- One wheel for both ends of a small rubber track, driven or idling.
- Datum: centre of the belt's width, on the axle line.
- Belt: 51 mm wide, 5.5 mm thick, with a middle row of 10 mm holes at 19 mm pitch. Its pitch line is 1.8 mm above the inner face. Twelve pitches go round a wheel.
- In a round pipe the belt is loaded on its outboard edge.
- Bearings: two of 12 × 21 × 5 mm, outer faces at ±19.5 mm.
- Outboard: a fixed plate at 26.5 mm.
- Inboard, when driven: a 2.5 mm sprocket seated 18.5 mm from the datum, centred on the bearing, with three M3 screws on a 14 mm radius. Its chain comes within 16.5 mm of the datum.
- Loads: 37 N belt pull, 30 N weight.
- Wet grit and oil.
- 48 a year.

Twelve pitches of 19 mm put the pitch line at 36.3 mm radius, so the rim is 34.5 mm. I turn the wheel from acetal, which does not corrode and runs against wet rubber and grit, then mill the teeth. Forty-eight a year do not call for a mould.

The twelve teeth are 8 mm wide and reach 39 mm radius, 1 mm below the tread's surface. If one tooth took all 37 N at its tip, its root would see about 7 MPa.

The rim is lopsided on purpose. It reaches 24.5 mm outboard to support the loaded belt edge, and only 15 mm inboard to clear the chain.

Each bearing presses into a 20.9 mm seat 4 mm deep and stands 1 mm proud, which centres the sprocket. Three M3 threads hold it. Six 10 mm holes through the 6 mm web let grit out.

The model, in FreeCAD:

```python
"""Track wheel. Drive wheel and idler alike; the sprocket goes on the -z face."""

import math
import FreeCAD as App
import Part
from FreeCAD import Vector

PITCH = {3: 0.5, 4: 0.7, 5: 0.8, 6: 1.0, 8: 1.25, 10: 1.5}  # ISO metric coarse
LEAD_IN = 0.5
WHEEL_TEETH = 12
WHEEL_R = 34.5
BEARING_OD = 21
RIM_IN, RIM_OUT = 15, 24.5  # the rim clears the chain inboard, and outboard carries the belt's edge, which bears in a round pipe
WHEEL_RIM_T, HUB_D, HUB_W, WEB_T, WHEEL_BORE = 3, 35, 37, 6, 18.5
SEAT_D, SEAT_L = BEARING_OD - 0.1, 4  # each bearing stands 1 proud, as the sprocket's pilot
TOOTH_R, TOOTH_W, TOOTH_ROOT, TOOTH_TIP, TOOTH_FILLET = 39, 8, 4.4, 2.6, 2.2
WEB_HOLES, WEB_HOLE_D, WEB_HOLE_R = 6, 10, 24.5
SPROCKET_SCREWS = 3
SPROCKET_SCREW_R = 14
SPROCKET_TAP = 9

Z = Vector(0, 0, 1)


def turned(corners):
    """Revolves (radius, z) about the z axis."""
    points = [Vector(r, 0, z) for r, z in corners]
    return Part.Face(Part.makePolygon(points + points[:1])).revolve(Vector(), Z, 360)


def polar(radius, count, z):
    """Points evenly spaced on a circle about the z axis."""
    angles = [2 * math.pi * i / count for i in range(count)]
    return [Vector(radius * math.cos(a), radius * math.sin(a), z) for a in angles]


def drill_depth(d, thread):
    return thread + 3 * PITCH[d]


def tapped(d, thread, origin):
    """Blind tapped hole, up from origin."""
    hole = Part.makeCylinder(d / 2, thread, origin)
    return hole.fuse(Part.makeCylinder((d - PITCH[d]) / 2, drill_depth(d, thread), origin))


def wheel_teeth():
    base = Vector(0, 0, -TOOTH_W / 2)
    points = [Vector(x, y, base.z) for x, y in [
        (WHEEL_R - 0.5, -TOOTH_ROOT / 2), (TOOTH_R + 0.5, -TOOTH_TIP / 2),
        (TOOTH_R + 0.5, TOOTH_TIP / 2), (WHEEL_R - 0.5, TOOTH_ROOT / 2)]]
    tooth = Part.Face(Part.makePolygon(points + points[:1])).extrude(Vector(0, 0, TOOTH_W))
    teeth = Part.makeCylinder(WHEEL_R, TOOTH_W, base).multiFuse(
        [tooth.rotated(Vector(), Z, 360 * i / WHEEL_TEETH) for i in range(WHEEL_TEETH)]).removeSplitter()
    roots = [e for e in teeth.Edges
             if isinstance(e.Curve, (Part.Line, Part.LineSegment))
             and abs(e.Length - TOOTH_W) < 0.01
             and abs(e.CenterOfMass.z) < 0.01
             and abs(math.hypot(e.CenterOfMass.x, e.CenterOfMass.y) - WHEEL_R) < 0.01]
    teeth = teeth.makeFillet(TOOTH_FILLET, roots)
    teeth = teeth.common(Part.makeCylinder(TOOTH_R, TOOTH_W + 2, base - Z))
    return teeth.cut(Part.makeCylinder(WHEEL_R - WHEEL_RIM_T / 2, TOOTH_W + 2, base - Z)).removeSplitter()


def half(rim):
    return [(WHEEL_BORE / 2, HUB_W / 2 - SEAT_L), (SEAT_D / 2, HUB_W / 2 - SEAT_L), (SEAT_D / 2, HUB_W / 2 - LEAD_IN), (SEAT_D / 2 + LEAD_IN, HUB_W / 2), (HUB_D / 2, HUB_W / 2),
            (HUB_D / 2, WEB_T / 2), (WHEEL_R - WHEEL_RIM_T, WEB_T / 2), (WHEEL_R - WHEEL_RIM_T, rim), (WHEEL_R - LEAD_IN, rim), (WHEEL_R, rim - LEAD_IN)]


part = turned(half(RIM_OUT) + [(r, -z) for r, z in half(RIM_IN)[::-1]])
part = part.fuse(wheel_teeth()).removeSplitter()
holes = [Part.makeCylinder(WEB_HOLE_D / 2, 2 * WEB_T, p) for p in polar(WEB_HOLE_R, WEB_HOLES, -WEB_T)]  # lets grit out
holes += [tapped(3, SPROCKET_TAP, p) for p in polar(SPROCKET_SCREW_R, SPROCKET_SCREWS, -HUB_W / 2)]
part = part.cut(holes)

result = part.removeSplitter()
Part.show(result)
```
